A probe sits in a tapered seat on a gas pipe, and this nut pulls it down and keeps it there. Measure from the mouth of the seat, up being positive.

The seat's body has an M26 x 1.5 outside thread, in 316L, from 0 down to -10 mm, with a 1 mm chamfer at its top. A hexagon on the same body begins at -13 mm. The probe has a collar 24 mm across whose top is at +5 mm, and above it a stem of 18 mm with a 0.8 mm chamfer at its root. The nut goes on over the stem before the stem's upper end is closed.

Gas pressure lifts the probe with 1.2 kN. The nut is tightened to 40 Nm and undone at every cleaning, outdoors, for years. It must still hold by three turns once the probe has risen 2.4 mm. Yearly need: 3,000.

Repeated undoing is the main risk, because stainless threads seize on each other. The nut is 316L like its mate, and its thread is silvered to keep the two apart.

It is turned from 30 mm hexagon bar, so the flats need no milling. The hexagon is 14 mm high, below a round crown of 29.5 mm.

The thread is 10.5 mm long, then a relief 3 mm wide. With the 4 mm floor on the collar, the lower edge sits at -8.5 mm, 4.5 mm clear of the hexagon below. Allowing for a 1 mm lead-in on the body, five turns engage. After a rise of 2.4 mm, 5.1 mm is left, or 3.4 turns.

The hole is 18.5 mm for the 18 mm stem. Its inner edge has a 1 mm chamfer, so the floor lands on the collar and not on the stem's root.

CAD program (build123d, mm):

```python
"""Union nut. Its z starts at its lower edge, 8.5 mm below the mouth of the seat."""

from math import radians, tan
from build123d import *

UP = (Align.CENTER, Align.CENTER, Align.MIN)
EDGE = 0.5
GROOVE_W = 3
UNION_THREAD = 26
NUT_AF = 30
NUT_HEX = 14
NUT_H = 17.5
NUT_CROWN_D = 29.5
NUT_HOLE = 18.5
NUT_DEPTH, NUT_RELIEF_D = 13.5, 26.3


def profile(*points):
    """A closed outline of (radius, height) points in the XZ plane."""
    with BuildSketch(Plane.XZ) as section:
        with BuildLine():
            Polyline(*points, close=True)
        make_face()
    return section.sketch


def hexagon(flats, z0, z1):
    """A hexagon with its corners chamfered at 30 degrees."""
    r, drop = flats / 2 - 0.25, 3 * tan(radians(30))
    with BuildPart() as part:
        with BuildSketch(Plane.XY.offset(z0)):
            RegularPolygon(flats / 2, 6, major_radius=False)
        extrude(amount=z1 - z0)
        revolve(profile((0, z0), (r, z0), (r + 3, z0 + drop), (r + 3, z1 - drop), (r, z1), (0, z1)), Axis.Z, mode=Mode.INTERSECT)
    return part.part


r, relief = UNION_THREAD / 2, NUT_DEPTH - GROOVE_W
with BuildPart() as nut:
    add(hexagon(NUT_AF, 0, NUT_HEX))
    with Locations((0, 0, NUT_HEX)):
        Cylinder(NUT_CROWN_D / 2, NUT_H - NUT_HEX, align=UP)
    chamfer(nut.edges().sort_by(Axis.Z)[-1], EDGE)
    revolve(profile((0, 0), (r, 0), (r, relief), (NUT_RELIEF_D / 2, relief), (NUT_RELIEF_D / 2, NUT_DEPTH),
                    (NUT_HOLE / 2 + 1, NUT_DEPTH), (NUT_HOLE / 2, NUT_DEPTH + 1), (NUT_HOLE / 2, NUT_H), (0, NUT_H)),
            Axis.Z, mode=Mode.SUBTRACT)

result = nut.part
```
